The clear middle of a vacuum line, through which an operator looks for liquid and deposits. Positions are from mid-length.

- Steel recesses 48 mm across start at ±27 mm, with floors at ±33.8 mm. The part must not touch them.
- A rubber seal lies on each floor, to be squeezed from 5 to 3.8 mm by the part's end. Each 0.1 mm of length changes both squeezes by 1%.
- The seals' collars have a 44.2 mm bore and stretch over outsides up to 45.7 mm. The flat part of each seal begins at 38.5 mm diameter.
- The adjoining steel bores are 35 mm; at least 30 mm must stay open.
- Loads: 5.2 bar inside, or full vacuum, with about 1,100 N of end thrust from the seals.
- -10 to 120 °C, bake-out at 120 °C included; water and pump oil.
- 2,000 a year.

Floors 67.6 mm apart, less two seals at 3.8, fix the length at 60 mm. The ends are ground square to ±0.05 mm, which holds each squeeze within 0.5%.

Drawn borosilicate 3.3 is clear, resists water and oil, and comes as stock tube. I choose 45 × 5 mm: the seal collars grip it and its bore matches the 35 mm steel bores. With stock tolerances of ±0.7 on diameter and ±0.4 on wall, the bore is never under 33.5 mm. The largest tube still has 1.15 mm to the steel all round.

At 5.2 bar the hoop stress at the bore is 2.1 MPa, against 7 allowed. The end thrust adds 1,100/628 = 1.8 MPa of compression.

The tube stays a plain cylinder, cut and annealed before grinding. All four edges get a 0.3 mm bevel, so they don't cut the rubber.

CAD program (build123d, mm):

```python
"""Glass tube."""

from build123d import *

GLASS_D = 45  # stock tube, +-0.7
GLASS_WALL = 5  # its bore runs flush with the flanges'
GLASS_L = 60  # ground to +-0.05; enters each seat by 3
GLASS_BEVEL = 0.3  # spares the seals

with BuildPart() as tube:
    with BuildSketch():
        Circle(GLASS_D / 2)
        Circle(GLASS_D / 2 - GLASS_WALL, mode=Mode.SUBTRACT)
    extrude(amount=GLASS_L / 2, both=True)
    chamfer(tube.edges().filter_by(GeomType.CIRCLE), GLASS_BEVEL)

result = tube.part
```
